When a 2.2 kg floor robot runs into a table leg at 0.27 m/s, its bumper slides back 4 mm and must not clack against its end stops. A soft pad on each side of the nose takes the blow. Each pad is glued to a fixed upright wall, 14 mm wide, from 19 to 30 mm above the floor. The bumper's inner face stands 7.9 mm in front of it and covers heights from 21 to 29 mm. The wall faces 24° off the direction of travel. A switch trips after 2.3 mm of travel, and the pad must not touch before that. The robot needs two, 200,000 a year, for indoor use.

The switch decides the thickness. A pad of 5 mm leaves 2.9 mm to the bumper, which closes after about 3.1 mm of travel, safely behind the switch. At 6 mm the pad would touch after 1.9/cos 24° = 2.1 mm and could hold the bumper off its switch.

Over the rest of the travel the pad is squeezed by about 0.8 mm, or 16%. The blow is ½ × 2.2 × 0.27² = 0.08 J, shared by two pads in a straight hit. Whether they take all of it before the end stop depends on the rubber's hardness, which a test must settle.

A plain block needs no mould, so I cut it from 5 mm EPDM sheet with a steel-rule die. It measures 8 by 12, which leaves the wall 1 mm at each side, and its corners are rounded by 1.

CAD program (CadQuery, mm):

```python
"""Bumper buffer, drawn lying flat: z = 0 is the face on the wall, x runs up and down the wall, y across it."""

import cadquery as cq

BUFFER = (8, 12, 5)

result = (
    cq.Workplane("XY")
    .box(*BUFFER, centered=(True, True, False))
    .edges("|Z")
    .fillet(1)
)
```
